A paper drawer slides along this part on the right wall of a stamping machine, and the part also works the drawer's sprung lift plate; 400 a year. Places are (y, z) from the front and the desk: the drawer's lip is 1 mm thick, at z 49 to 50, ends at y 288 when home and stops 5.7 mm from the wall; the plate's ear, 1 mm thick, reaches to 3 mm from the wall, spans y 282 to 294 at home and can rise to z 44.5. As the drawer leaves, the ear must be forced down until its underside is at z 21.5, where 13 N magnets hold the plate, and over the last 5 mm home it must be lifted 3 mm off them. The wall has screw holes at (47, 40), (235, 40) and (298, 19.5), a bearing of 16 mm at (299, 62) stands 2 mm out of it, and a catch magnet, its back at y 4.2, is screwed on at z 56, 5.2 mm from the wall.

Sliding and cam work in one piece, against thin sheet edges and without grease near paper, suit acetal. All its shapes are a flat profile plus one groove, so it is milled from 10 mm plate.

The groove is 5 mm deep and 2 mm high, which gives the lip 1 mm of play, and it flares at the front to find the lip.

Behind y 260 the underside climbs at 45 degrees into a pocket with its roof at z 46, where the ear moves freely at home. Pulling the drawer drives the ear down this ramp to z 22.8, just above its latched height. A second ramp at the front catches an ear that comes in raised. In the pocket a toe with a 30 degree slope starts at z 20 and wedges the ear up 3 mm at the end of travel.

The top steps down to z 53 behind y 288, 1 mm under the bearing. Pilot holes take the wall's screws and the magnet's.

The model, in FreeCAD:

```python
"""Right runner."""

import math
import FreeCAD as App
import Part
from FreeCAD import Vector

THIN = 1
SKIN = 1.2
PILOT = 2.3  # for ST2.9 tapping screws
DRILL_POINT = 0.6  # the depth of a 118 degree point, by radius
BAY = 140  # from the middle to each side plate
DRAWER_LIP = 50
HOOK_Y = (278, 288)
MAGNET = (10, 3)
MAGNET_Z = 56
MAGNET_PILOT = 10.5
RUNNER_W, RUNNER_Z, RUNNER_GROOVE, GROOVE_FLARE, RUNNER_R = 10, (22.8, 61), (5, 2), (12, 2), 3.5
RUNNER_Y, RAMP_TOP, RAMP_ENDS = (SKIN + MAGNET[1], 288, 297.5, 304.5), 46, (39, 259.6)  # front, end of its top, of its pocket and of its heel
RUNNER_NECK, TOE_Z, TOE_TIP, TOE_ANGLE = 53, 14, (286.2, 20), 30  # the toe lifts the plate 3 mm off its magnets in the last 5 mm
RUNNER_SCREWS, MAGNET_IN = [(47, 40), (235, 40), (298, 19.5)], MAGNET[0] / 2 + 0.2
RUNNER_GROOVE_Z, GROOVE_END = DRAWER_LIP - THIN + RUNNER_GROOVE[1] / 2, HOOK_Y[1] + 2
FRONT = Vector(0, -1, 0)


def drilled(d, depth, point, way):
    """A blind hole at point, down against way, with the drill's point."""
    down = way * -1
    hole = Part.makeCylinder(d / 2, depth, point, down)
    tip = Part.makeCone(d / 2, 0, d / 2 * DRILL_POINT, point + down * depth, down)
    return hole.fuse(tip)


def runner_outline():
    """The corners (y, z) or (y, z, radius) of the runner."""
    (front, top_end, pocket_end, rear), (low, high) = RUNNER_Y, RUNNER_Z
    toe_root = TOE_TIP[1] + (pocket_end - TOE_TIP[0]) * math.tan(math.radians(TOE_ANGLE))
    return [
        (front, high), (front, RAMP_TOP), (RAMP_ENDS[0], low), (RAMP_ENDS[1], low), (RAMP_ENDS[1] + RAMP_TOP - low, RAMP_TOP, RUNNER_R),
        (pocket_end, RAMP_TOP, RUNNER_R), (pocket_end, toe_root, RUNNER_R), TOE_TIP, (TOE_TIP[0], TOE_Z), (rear, TOE_Z),
        (rear, RUNNER_NECK), (top_end, RUNNER_NECK, RUNNER_R), (top_end, high),
    ]


front, (depth, width), (run, drop) = RUNNER_Y[0], RUNNER_GROOVE, GROOVE_FLARE
ledge, r = RUNNER_GROOVE_Z - width / 2, PILOT / 2
inner = BAY - RUNNER_W

corners = runner_outline()
points = [Vector(inner, c[0], c[1]) for c in corners]
bar = Part.Face(Part.makePolygon(points + points[:1])).extrude(Vector(RUNNER_W, 0, 0))

# the edges across the runner at its rounded corners
rounded = [Vector(inner + RUNNER_W / 2, c[0], c[1]) for c in corners if len(c) > 2]
edges = [e for e in bar.Edges if any(e.CenterOfMass.distanceToPoint(p) < 0.01 for p in rounded)]
bar = bar.makeFillet(RUNNER_R, edges)

for y, z in RUNNER_SCREWS:
    bar = bar.cut(Part.makeCylinder(r, RUNNER_W + 2, Vector(inner - 1, y, z), Vector(1, 0, 0)))

# the groove, with a flared mouth and a round end
top = ledge + width
sides = Part.makePolygon([
    Vector(inner, GROOVE_END, top), Vector(inner, front, top), Vector(inner, front, ledge - drop),
    Vector(inner, front + run, ledge), Vector(inner, GROOVE_END, ledge),
])
end = Part.Arc(
    Vector(inner, GROOVE_END, ledge),
    Vector(inner, GROOVE_END + width / 2, RUNNER_GROOVE_Z),
    Vector(inner, GROOVE_END, top),
).toShape()
groove = Part.Face(Part.Wire(sides.Edges + [end])).extrude(Vector(depth, 0, 0))
bar = bar.cut(groove)

bar = bar.cut(drilled(PILOT, MAGNET_PILOT, Vector(BAY - MAGNET_IN, front, MAGNET_Z), FRONT))

result = bar.removeSplitter()
Part.show(result)
```
